Four quadcopter arms, each 8.8 mm wide and 3 mm thick, lie flat under a base plate that already locates them. We need the piece that presses all four up against it from below. Measured from the frame's centre, M2 screws with 3.5 mm heads pass at (±10, ±10) mm, and M2.5 screws with 4.7 mm heads at (±16.5, ±15.3) mm; the arms run outward through each pair at 39° to the x axis. To change an arm, the owner removes its M2.5 screw and slackens its M2 screw by half a turn, 0.2 mm, and the arm must then slide out. The piece is the lowest plate on an aircraft that lands on concrete and grass, so it should be thin and light. Yearly need: 3,000.

One plate under all four roots replaces loose washers and ties the joint together. I make it a short X, about 41 x 37 mm, that follows the arms and ends some 3.4 mm beyond the outer screws, so that it grips on both sides of them.

It is routed from 1.5 mm phenolic laminate. The thin sheet keeps the aircraft low, and can spring away from an arm when one screw is out and the other slack.

The base plate does the locating, so every hole here has clearance: 2.2 mm for M2 and 2.7 mm for M2.5. Close holes would fight the other plate when the screws are tightened. A 17 mm opening in the middle takes out about 340 mm³ of sheet and still leaves 4.5 mm of material between its edge and each M2 hole.

CAD program (build123d, mm):

```python
"""Clamp plate."""

import math
from build123d import *

THIN_T = 1.5  # thickness of the sheet
FRAME_HOLE = 2.7
STACK_HOLE = 2.2
STACK = 20.0  # the 20 x 20 mm pattern of flight controllers and speed controllers
ARM_ANGLE = 39.0  # from the cross axis: a slightly wide X
ARM_SCREW_AT = 8.4
CLAMP_OUTLINE = [(12.8, 5.6, 5), (21.6, 14.4, 3.6), (17.0, 20.1, 3.6), (7.5, 12.0, 8)]
CLAMP_OPENING = 17.0


def rounded(corners):
    """The face inside a ring of corners (x, y, radius)."""
    with BuildSketch() as face:
        with BuildLine():
            FilletPolyline(*[c[:2] for c in corners], radius=[c[2] for c in corners], close=True)
        make_face()
    return face.sketch


def both_sides(half):
    """The corners of a right half, and back along its mirror image."""
    return [*half, *[(-x, y, r) for x, y, r in reversed(half) if x]]


def both_ends(corners):
    """Corners on the side of +y, after their mirror images."""
    return [*[(x, -y, r) for x, y, r in reversed(corners) if y], *corners]


def pairs(points):
    return [(side * x, y) for x, y in points for side in (-1, 1)]


def on_arms(along):
    """The four places that lie this far out from the stack screws."""
    x = STACK / 2 + along * math.cos(math.radians(ARM_ANGLE))
    y = STACK / 2 + along * math.sin(math.radians(ARM_ANGLE))
    return pairs([(x, -y), (x, y)])


STACK_SCREWS = on_arms(0)
ARM_SCREWS = on_arms(ARM_SCREW_AT)

with BuildPart() as plate:
    extrude(rounded(both_sides(both_ends(CLAMP_OUTLINE))), THIN_T, dir=(0, 0, 1))
    Hole(CLAMP_OPENING / 2)
    with Locations(*STACK_SCREWS):
        Hole(STACK_HOLE / 2)
    with Locations(*ARM_SCREWS):
        Hole(FRAME_HOLE / 2)

result = plate.part
```
